We need 300 lids a year for an RF match box that passes 1,000 W at 13.56 MHz in room air. The case under it is 200 mm wide and 230 mm long, and all its seats lie in one plane. Places are (x,y) from mid-width and the front face, seen from above with the front nearest you.

M3 threads wait in the front plate at (-70,5), (±25.4,5) and (76.2,5), in the side panels at (±92,68), (±92,141) and (±92,220), and in the rear wall at (±25.4,221.5) and (±76.2,221.5).

Two 3 mm aluminium pins stand out underneath at (±92,105) and lock the side panels. The underside also holds down a safety switch's lever at (-87,16).

Two trimmers at (15.8,21.5) and (25.4,21.5) must be reachable with the lid shut. Vent the area from x 0 to 64 and y 10 to 30.

All the seats are in one plane, so the lid stays a flat sheet with no folds. It is turret punched from 2 mm 5052-H32, which takes the welded pins, and painted after welding, with the underside and the countersinks masked. Paint there would insulate the lid from the case, whose seats must be bare too.

The M3 countersinks are 1.3 mm deep and leave 0.7 mm of sheet under the cone. At 198 mm wide the lid stays 1 mm inside the case on each side. Fourteen screws pull it down, at most 79 mm apart along the sides. That is tiny against the 22 m wavelength (300/13.56), so the seam leaks little.

The vents are 39 holes of 3.2 mm. Their 4.8 mm pitch leaves 1.6 mm webs between neighbours in a row for the punch. The middle row is placed so that two of its holes lie exactly over the trimmers, and a small screwdriver reaches them without opening the interlock. The sheet is left whole over the switch lever.

CAD program (build123d, mm):

```python
"""Lid."""

from build123d import *

LENGTH = 230
SHEET = 2
LID_W = 198
EDGE_X, EDGE_YS, LIP_Y, LID_PITCH = 92, (68, 141, 220), 221.5, 50.8
PLATE = 10
EDGE_SCREWS = [(x, y) for x in (EDGE_X, -EDGE_X) for y in EDGE_YS]
LIP_SCREWS = [((k - 1.5) * LID_PITCH, LIP_Y) for k in range(4)]
FRONT_SCREWS = [(-70, PLATE / 2)] + [(x, PLATE / 2) for x, _ in LIP_SCREWS[1:]]  # the first clears a window in the front plate
SINK = 6
CLEAR = {2: 2.4, 3: 3.4, 4: 4.5, 5: 5.3}
VENT_D, VENT_PITCH = 3.2, 4.8


def vent_rows(u, v, counts):
    return [((u - (n - 1) * VENT_PITCH / 2, v + (k - len(counts) // 2) * VENT_PITCH), n) for k, n in enumerate(counts)]


LID_VENTS = vent_rows(32.6, 21.5, (13, 12, 13)) + vent_rows(54.2, 11.9, (1,))
X = Vector(1, 0, 0)
Z = Vector(0, 0, 1)
DOWN = (Align.CENTER, Align.CENTER, Align.MAX)


def at(point, axis, x_dir=None):
    return Plane(origin=point, x_dir=x_dir, z_dir=axis).location


def on_z(places, z, way=1):
    return [at((x, y, z), Z * way, X) for x, y in places]


def drilled(places, d, depth):
    with Locations(*places):
        Cylinder(d / 2, depth, align=DOWN, mode=Mode.SUBTRACT)


def countersunk(places, depth, d=CLEAR[3], sink=SINK):
    drilled(places, d, depth)
    with Locations(*places):
        Cone(d / 2, sink / 2, (sink - d) / 2, align=DOWN, mode=Mode.SUBTRACT)


def vent_holes(rows, mode=Mode.ADD):
    with Locations(*[(u + k * VENT_PITCH, v) for (u, v), n in rows for k in range(n)]):
        Circle(VENT_D / 2, mode=mode)


with BuildPart() as lid:
    with BuildSketch():
        Rectangle(LID_W, LENGTH, align=(Align.CENTER, Align.MIN))
        vent_holes(LID_VENTS, Mode.SUBTRACT)
    extrude(amount=SHEET)
    countersunk(on_z(EDGE_SCREWS + LIP_SCREWS + FRONT_SCREWS, SHEET), SHEET)

result = lid.part
```
